Two air cylinders carry the weight of a press's slide. This rod links the piston of one cylinder to an ear on the slide. Heights count from the ear's top.

- The ear is 120 mm thick with a 52 mm hole. Under it go a 30 mm high spherical washer and two M48 nuts, 38 mm each.
- The piston's underside is at 565 mm. It is 60 mm thick and threaded M48, above a socket 63 mm wide and 12 mm deep, with an O-ring in its wall that seals on the rod. Another such nut locks it on top.
- In between, the rod slides through a bush of 63.3 mm bore and a 63 mm air seal. The cylinder's head comes down to 169 mm.
- The ear can be slightly out of line and must not push the rod sideways.
- The cylinder's bore is 320 mm, and its relief valve opens at 9 bar.
- Stroke 200 mm, 48 a minute, in oil mist.
- Make 40 a year.

At 9 bar the piston pulls with 0.9 × π/4 × (320² − 63²) = 69.6 kN. The rod carries this as tension, so C45 is enough.

The running part is 62.9 mm in diameter, which leaves 0.2 mm a side in the bush. It is ground and hard chromed, because a rough or rusty surface would wear the seal.

Both ends step down to M48. At the top the shoulder seats in the piston's socket. A groove of 40.5 mm diameter above it lets the thread end clear of the seat. This is the weakest section, with 69,600 / 1,288 = 54 MPa.

At the bottom the shoulder stops 0.5 mm above the ear, and the 48 mm shank has 2 mm of play all round in the hole. The ear therefore hangs on the spherical washer and can't force the rod out of line.

Two flats, 55 mm across, hold the rod while nuts are tightened. They end 55.5 mm above the ear and never reach the bush.

The model, in build123d:

```python
"""Balancer rod. Its z counts from the lower shoulder, 0.5 above the ear's top; EAR_Z and BALANCER_PISTON_Z count from the slide's face."""

from build123d import *

SIDES = (-1, 1)
PLAY = 0.1
EAR_Z = (330, 450)
BALANCER_ROD_D = 63
ROD_THREAD = 48
BALANCER_PISTON_Z, PISTON_SOCKET = (1015, 1075), 12  # above the slide's face; the rod enters so far and is sealed there
ROD_END = 46
ROD_FLATS = (55, 15, 55)
ROD_FLOAT = 0.5
ROD_TAIL = 115
ROD_SEAT_Z = EAR_Z[1] + ROD_FLOAT
METRIC = {4: (0.7, 4.5, 7, 3, 7, 2.8, 3.2), 5: (0.8, 5.5, 8.5, 4, 8, 3.5, 4.7), 6: (1, 6.6, 10, 5, 10, 4, 5.2), 8: (1.25, 9, 13, 6, 13, 5.3, 6.8),
          10: (1.5, 11, 16, 8, 16, 6.4, 8.4), 12: (1.75, 13.5, 18, 10, 18, 7.5, 10.8), 16: (2, 17.5, 24, 14, 24, 10, 14.8),
          20: (2.5, 22, 30, 17, 30, 12.5, 18), 24: (3, 26, 36, 19, 36, 15, 21.5), 30: (3.5, 33, 45, 22, 46, 18.7, 25.6), 48: (5, 52, 72, 36, 75, 30, 38)}
CUT = Mode.SUBTRACT


def both(half):
    return -half, half


def mid(span):
    return (span[0] + span[1]) / 2


def extent(span):
    return span[1] - span[0]


def outline(corners):
    """A sketch through corners (u, v), or (u, v, radius) where they are rounded."""
    with BuildSketch(mode=Mode.PRIVATE) as sketch:
        with BuildLine():
            Polyline(*[c[:2] for c in corners], close=True)
        make_face()
        for u, v, radius in (c for c in corners if len(c) > 2 and c[2]):
            fillet(sketch.vertices().sort_by_distance((u, v, 0))[0], radius)
    return sketch.sketch


def oblong(u, v, radius=0):
    return [(u[0], v[0], radius), (u[1], v[0], radius), (u[1], v[1], radius), (u[0], v[1], radius)]


def block(x, y, z, mode=Mode.ADD):
    with Locations((mid(x), mid(y), mid(z))):
        Box(abs(extent(x)), abs(extent(y)), abs(extent(z)), mode=mode)


def turned(corners, mode=Mode.ADD):
    """Revolves corners (diameter, z) or (diameter, z, radius) about Z."""
    revolve(Plane.XZ * outline([(c[0] / 2, *c[1:]) for c in corners]), Axis.Z, mode=mode)


def sleeve(outside, inside, z, lead=0):
    """A ring or, with no bore, a pin, whose outer edges have a lead-in."""
    rim = [(outside - 2 * lead, z[0]), (outside, z[0] + lead), (outside, z[1] - lead), (outside - 2 * lead, z[1])] if lead else [(outside, z[0]), (outside, z[1])]
    turned([(inside, z[0]), *rim, (inside, z[1])])


def relief(d, pitch, shoulder_z, toward):
    """Corners (diameter, z) of the groove in which an outside thread ends."""
    return oblong((d - 1.5 * pitch, d), sorted((shoulder_z, shoulder_z + toward * 2.5 * pitch)))


def spanner_flats(across, z):
    for side in SIDES:
        block(both(across), (side * across / 2, side * across), z, CUT)


ROD_L, ROD_Z = BALANCER_PISTON_Z[0] + PISTON_SOCKET - ROD_SEAT_Z, (-extent(EAR_Z) - ROD_TAIL, BALANCER_PISTON_Z[1] - ROD_SEAT_Z + ROD_END)

with BuildPart() as piston_rod:
    sleeve(BALANCER_ROD_D - PLAY, 0, (0, ROD_L), 1)
    sleeve(ROD_THREAD, 0, ROD_Z, 3)
    turned(relief(ROD_THREAD, METRIC[ROD_THREAD][0], ROD_L, 1), CUT)
    spanner_flats(ROD_FLATS[0], ROD_FLATS[1:])

result = piston_rod.part
```
